We need a 290 mm spacer that lengthens a robot's forearm between the elbow casting and the wrist housing. Ten a year.

Datum: the rear joint face, on the arm's axis. The elbow casting has a 120 mm centring bore, 7 deep, and eight M12 threads on a 156 circle, starting at 22.5°. At 290 the wrist housing brings a 120 mm spigot, 6 long, and eight M12 screws on the same circle, starting at 0°. Drive shafts 45 mm in diameter turn along the axis; leave them a 90 mm passage.

At peak, the rear joint bears 5,000 N m of bending and the front 3,400, with 1,700 N m of twist. Every kilogram here loads the elbow and shoulder drives. The outside may reach 240 mm. All screws must be reachable with the shafts out.

Bending and twist in a light part call for a wide, thin tube with a flange at each end. In A356 that is one sand casting round one core, lying down. The joint faces are turned, and the holes drilled in a jig.

The body tapers from about 220 to 200 mm across, with walls of roughly 9 to 10 mm. At the rear that gives 5,000,000 / 331,000 = 15 MPa, far below what the alloy bears in fatigue.

Both flanges are 22 mm thick with a 100 mm bore for the shafts. The rear screws sit inside the tube, so the front flange has eight 21 mm holes in line with them: an 18 mm screw head and its key pass through. The front threads lie between these holes, turned by 22.5°.

A 6 mm spigot behind and a 7 mm deep seat in front keep the arm in line.

CAD program (build123d, mm):

```python
"""Arm extension."""

import math
from functools import cache
from typing import NamedTuple
from build123d import *

PITCH = {3: 0.5, 4: 0.7, 5: 0.8, 6: 1, 8: 1.25, 9.525: 1.5875, 10: 1.5, 12: 1.75, 16: 2, 20: 2.5, 24: 3}
TAP_DRILL = {3: 2.5, 4: 3.3, 5: 4.2, 6: 5, 8: 6.8, 9.525: 8, 10: 8.5, 12: 10.2, 16: 14, 20: 17.5, 24: 21}
CLEAR = {3: 3.4, 4: 4.5, 5: 5.5, 6: 6.6, 8: 9, 9.525: 10.5, 10: 11, 12: 13.5, 16: 17.5, 20: 22, 24: 26}
SINK = {4: 8, 5: 10, 6: 11, 8: 15, 9.525: 16, 10: 18, 12: 20, 16: 26}
SUNK_HEAD = 8.96
STOCK = 3  # machining stock on castings
LEAD = 0.8  # lead-in chamfer of seats and spigots
WIDE_SLIP = 0.16


class Holes(NamedTuple):
    """A pattern of holes that go down from a plane. kind: drill, countersink, ream or tap (through), socket (reamed) or blind (tapped); sink: counterbore depth; above: metal that the counterbore clears over the plane."""

    plane: Plane
    points: list
    d: float
    depth: float
    kind: str = "drill"
    sink: float = 0
    sink_d: float = 0
    above: float = 0


class Seat(NamedTuple):
    """A round machined face or bore: its floor lies on the plane, and metal is taken from there up to height. cored: the hole that is there already; fit: bored, with a lead-in."""

    plane: Plane
    points: list
    d: float
    height: float
    cored: float = 0
    fit: bool = False


class Flat(NamedTuple):
    """A milled face between two corners."""

    plane: Plane
    low: tuple
    high: tuple
    height: float


def tapped(plane, points, m, depth, through=False):
    return Holes(plane, points, m, depth, "tap" if through else "blind")


def clear(plane, points, m, depth, sink=0, above=0):
    return Holes(plane, points, CLEAR[m], depth, "drill", sink, SINK[m] if sink or above else 0, above)


def up(z):
    return Plane.XY.offset(z)


def polar(radius, angle, centre=(0, 0)):
    return centre[0] + radius * math.cos(math.radians(angle)), centre[1] + radius * math.sin(math.radians(angle))


def ring(pcd, count, start=0, centre=(0, 0)):
    return [polar(pcd / 2, start + 360 * k / count, centre) for k in range(count)]


ORIGIN = [(0, 0)]


def machine(*features):
    """Cuts flats, seats and holes from the part that is being built."""
    for f in features:
        if isinstance(f, Flat):
            with Locations(f.plane * Pos(*f.low)):
                Box(f.high[0] - f.low[0], f.high[1] - f.low[1], f.height, align=Align.MIN, mode=Mode.SUBTRACT)
            continue
        r = f.d / 2
        if isinstance(f, Seat):
            outline = [(0, f.height), (0, 0), (r, 0), *([(r, f.height - LEAD), (r + LEAD, f.height)] if f.fit else [(r, f.height)])]
        else:
            pilot, foot = (TAP_DRILL[f.d] / 2, f.depth + 3 * PITCH[f.d]) if f.kind == "blind" else (r - 0.15, f.depth + 0.5)
            floor = [(0, -foot - 0.6 * pilot * (f.kind == "socket")), (pilot, -foot), (pilot, -f.depth)] if f.kind in ("blind", "socket") else [(0, -f.depth)]
            mouth = [(r, -f.sink), (f.sink_d / 2, -f.sink), (f.sink_d / 2, f.above)] if f.sink_d else [(r, r - SUNK_HEAD / 2), (SUNK_HEAD / 2, 0)] if f.kind == "countersink" else [(r, 0)]
            outline = [*floor, (r, -f.depth), *mouth, (0, f.above)]
        cutter = Solid.revolve(lathe(outline), 360, Axis.Z)
        add([cutter.moved(f.plane.location * Pos(x, y)) for x, y in f.points], mode=Mode.SUBTRACT)


def outline(points, plane=Plane.XY):
    """A face through points (x, y) or (x, y, corner radius)."""
    face = Face(Wire.make_polygon([p[:2] for p in points]))
    face = face if face.normal_at().Z > 0 else -face
    for x, y, radius in (p for p in points if len(p) > 2 and p[2]):
        face = face.fillet_2d(radius, [min(face.vertices(), key=lambda v: math.hypot(v.X - x, v.Y - y))])
    return face.moved(plane.location)


def lathe(points):
    """The half section (r, z) of a round piece."""
    return outline(points, Plane.XZ)


def stepped(*steps, start=LEAD, end=LEAD, bore=False):
    """A turned contour (r, z) through steps (d, z from, z to), with its two ends chamfered."""
    points = [(d / 2, z) for d, z0, z1 in steps for z in (z0, z1)]
    (r0, z0), (r1, z1), way = points[0], points[-1], 1 if bore else -1
    return [*([(r0 + way * start, z0)] if start else []), (r0, z0 + start), *points[1:-1], (r1, z1 - end), *([(r1 + way * end, z1)] if end else [])]


def turn(outside, bore=None):
    """Adds a round body with that outer contour and bore."""
    revolve(lathe(outside + (bore[::-1] if bore else [(0, outside[-1][1]), (0, outside[0][1])])), Axis.Z)


SPIGOT_D = 120
SPIGOT_H = 6
TUBE_SCREWS = ring(156, 8, 22.5)
EXTENSION_L, EXTENSION_WALL, EXTENSION_FLANGE, BORE_D = 290, 10, 22, 100
HOUSING_D = 220
EXTENSION_SPIGOT = stepped((SPIGOT_D - WIDE_SLIP, -SPIGOT_H, 0), end=0)
EXTENSION_FRONT_CUTS = [
    Seat(up(EXTENSION_L), ORIGIN, 230, STOCK + 1, BORE_D),
    Seat(up(EXTENSION_L - SPIGOT_H - 1), ORIGIN, SPIGOT_D, SPIGOT_H + 1, BORE_D, fit=True),
    tapped(up(EXTENSION_L), ring(156, 8), 12, EXTENSION_FLANGE, True),
    Holes(up(EXTENSION_L), TUBE_SCREWS, 21, EXTENSION_FLANGE),  # for the screws of the rear flange
    clear(up(EXTENSION_FLANGE - 2), TUBE_SCREWS, 12, EXTENSION_FLANGE - 2, above=3),
]


@cache
def extension_skin():
    z0, z1 = -SPIGOT_H - STOCK, EXTENSION_L + STOCK
    with BuildPart() as skin:
        turn([(102, z0), (104, 0), (111, 9, 8), (100, EXTENSION_L - 36, 25), (HOUSING_D / 2, EXTENSION_L - 6, 6), (HOUSING_D / 2, z1)])
    return skin.part


@cache
def extension_core():
    r, z0, z1 = BORE_D / 2, EXTENSION_FLANGE, EXTENSION_L - EXTENSION_FLANGE
    with BuildPart() as core:
        revolve(lathe([(0, -62), (r, -60), (r, z0), (110 - EXTENSION_WALL, z0, 8), (101 - EXTENSION_WALL, z1, 2), (r, z1), (r, EXTENSION_L + 55), (0, EXTENSION_L + 57)]), Axis.Z)
    return core.part


with BuildPart() as extension:
    add(extension_skin())
    add(extension_core(), mode=Mode.SUBTRACT)
    revolve(lathe([(0, -2 * SPIGOT_H), (0, -SPIGOT_H), *EXTENSION_SPIGOT, (HOUSING_D, 0), (HOUSING_D, -2 * SPIGOT_H)]), Axis.Z, mode=Mode.SUBTRACT)
    machine(*EXTENSION_FRONT_CUTS)

result = extension.part
```
